**Job:** holds the rear wheel's steering bearing behind a lifter's mast, one on each side; 300 a year.

**Neighbours** (y backward from the front axle, z up from the floor):
- Mast: tube 80 wide, leaning back 12°; rear face at y 933 for z 403 and y 968 for z 566.
- Steering axis: upright at y 1,050. Its housing sits in two level plates, the lower with its top at z 403, the upper with its underside at z 566.
- A 40 mm counterweight rod crosses at y 980, z 472, and rests 720 N on the pair.
- Counterweights begin 80 mm from the middle.

**Loads:** the wheel pushes up with 3.5 kN. At the floor it drags with 0.9 kN fore and aft, or 2 kN when it skids sideways.

The sideways skid governs. Taken about the cheeks' mid-height, 485 mm above the floor, 2 kN twists the bracket with 970 N·m. Two plates set 88 mm apart turn that into 11 kN up on one side and down on the other. The wheel's upward push adds 1.75 kN to each, so the worse side carries 12.8 kN.

Each cheek is 8 mm S355, laser-cut, and fills the 163 mm between the level plates. About 100 mm behind the mast, 12.8 kN × 100 mm on 8 × 163² / 6 = 35,400 mm³ gives 36 MPa. The level plates close the box and help.

The front edge follows the mast's lean and laps its flank by 46 mm, so the weld runs on a flat wall and clear of the tube's rounded corner. The rear edge stops 5 mm past the steering axis.

A 40.25 mm hole takes the weight rod, which is welded in and ties the two cheeks together.

The part in build123d (millimetres):

```python
"""Steering cheek, drawn flat: x runs backward from the front axle, y up from the floor, z through the thickness."""

from math import cos, radians, tan
from build123d import *

WELD_GAP = 0.25
LUG_T = 6
WALL_T = 8
PIVOT_Y = 1020
PIVOT_Z = 1100
MAST_LEAN = 12
WEIGHT_RODS = ((860, 472), (980, 472))
WEIGHT_BAR_D = 40
STEER_Y = 1050
HEAD_LOW = 395
HEAD_TOP = 572


def mast_y(z, ahead):
    """Where a line along the mast, so far ahead of its middle, passes the height z."""
    return PIVOT_Y - (PIVOT_Z - z) * tan(radians(MAST_LEAN)) - ahead / cos(radians(MAST_LEAN))


def outline(corners, plane=Plane.XY):
    """A closed sketch through corners (x, y) or (x, y, radius)."""
    if sum(a[0] * b[1] - a[1] * b[0] for a, b in zip(corners, [*corners[1:], corners[0]])) < 0:
        corners = corners[::-1]
    with BuildSketch(plane, mode=Mode.PRIVATE) as sketch:
        Polygon(*[c[:2] for c in corners], align=None)
        for c in corners:
            if len(c) > 2:
                fillet(sketch.vertices().sort_by_distance((*c[:2], 0))[0], c[2])
    return sketch.sketch


def holes(d, *places):
    """Holes along z, right through."""
    with Locations(*[tuple(p) for p in places]):
        Cylinder(d / 2, 3000, mode=Mode.SUBTRACT)


low, top = HEAD_LOW + WALL_T, HEAD_TOP - LUG_T
with BuildPart() as cheek:
    extrude(outline([(mast_y(low, -15), low, 6), (STEER_Y + 5, low), (STEER_Y + 5, top), (mast_y(top, -15), top, 6)]), WALL_T)
    holes(WEIGHT_BAR_D + WELD_GAP, WEIGHT_RODS[1])

result = cheek.part
```
